Eight wires leave a servo motor's rear wall in two round bundles, a 4.4 mm sleeve and a bare bundle of 2.9 mm, side by side with centres 4.2 mm apart, and this part must keep them off the metal edges and hold them against a pull or a push. The opening is a window of 14.5 × 7.2 mm with R3 corners, 3.5 mm deep, that narrows to 11 × 5.6 mm with R2.6 corners through a ledge 1.5 mm thick. The passage's centre lies 0.2 mm farther from the shaft than the window's, and 0.15 mm towards the bare bundle's side. Both bundles run another 0.2 mm farther from the shaft, the sleeve 1.5 mm to one side of the passage's centre and the bare bundle 2.7 mm to the other. Outside the ledge a sensor's rim leaves 1.5 mm of height; inside, the long edge away from the shaft has a wall close by. The motor runs hot, and 3,000 a year are needed, fitted from outside before the plugs go on.

To resist both pull and push, the grommet straddles the ledge with a lip on each side. The outer lip is 14.9 × 7.6 mm and 1.4 thick, so it fills the window and stays under the sensor's rim. The inner one reaches 1.1 mm past the passage at both ends and 1.3 mm on the side towards the shaft, but has no lip on the other side, because of the wall.

Silicone stands the heat and is soft enough to push the inner lip through. It is pressed in a mould that parts at the outer lip, and the inner lip strips out warm.

Every fit has 0.4 mm of squeeze. The waist is 11.4 × 6.0 mm in the 11 × 5.6 passage, and the holes are 4.0 and 2.5 mm for bundles of 4.4 and 2.9. Pressing it home therefore tightens it on the wires as well. About 0.95 mm of rubber is left between the holes.

CAD program (CadQuery, mm):

```python
"""Grommet. Larger than the window and the passage, and its holes smaller than the leads; its waist begins at z = 0, and a lip on each side of the ledge bears a push or a pull"""

import math
import cadquery as cq

REAR_WALL = 5
WINDOW_AT, WINDOW, WINDOW_R = (-5.75, -29), (14.5, 7.2), 3
PASSAGE_AT, PASSAGE, PASSAGE_R, LEDGE_AT = (-5.9, -29.2), (11, 5.6), 2.6, 3.5  # the window narrows to a ledge, which the grommet straddles
GROMMET_LIP, GROMMET_LIP_T, GROMMET_SQUEEZE = 1.1, 1.4, 0.4
CONTROL_WIRE = 1.2
PHASE_SLEEVE = (4.4, 3.7)
PHASES_AT, CONTROLS_AT = 1.6, -2.6  # the two bundles' centres along x, from the middle line of the leads
POWER_ENTRY = (-6, -29.4)


def rounded(width, height, radius):
    return cq.Sketch().rect(width, height).vertices().fillet(radius)


waist = REAR_WALL - LEDGE_AT
window_lip = (
    cq.Workplane("XY", origin=(WINDOW_AT[0] - PASSAGE_AT[0], WINDOW_AT[1] - PASSAGE_AT[1], 0))
    .placeSketch(rounded(WINDOW[0] + GROMMET_SQUEEZE, WINDOW[1] + GROMMET_SQUEEZE, WINDOW_R + GROMMET_SQUEEZE / 2))
    .extrude(-GROMMET_LIP_T)
)
core = (
    cq.Workplane("XY")
    .placeSketch(rounded(PASSAGE[0] + GROMMET_SQUEEZE, PASSAGE[1] + GROMMET_SQUEEZE, PASSAGE_R + GROMMET_SQUEEZE / 2))
    .extrude(waist + GROMMET_LIP_T)
)
ledge_lip = (
    cq.Workplane("XY", origin=(0, GROMMET_LIP, waist))
    .placeSketch(rounded(PASSAGE[0] + 2 * GROMMET_LIP, PASSAGE[1] + GROMMET_SQUEEZE, PASSAGE_R))
    .extrude(GROMMET_LIP_T)
)
grommet = window_lip.union(core).union(ledge_lip)

for x, d in ((PHASES_AT, PHASE_SLEEVE[0]), (CONTROLS_AT, (1 + math.sqrt(2)) * CONTROL_WIRE)):
    grommet = grommet.cut(
        cq.Workplane("XY", origin=(POWER_ENTRY[0] + x - PASSAGE_AT[0], POWER_ENTRY[1] - PASSAGE_AT[1], 0))
        .circle((d - GROMMET_SQUEEZE) / 2)
        .extrude(waist + 2 * GROMMET_LIP_T, both=True)
    )

result = grommet
```
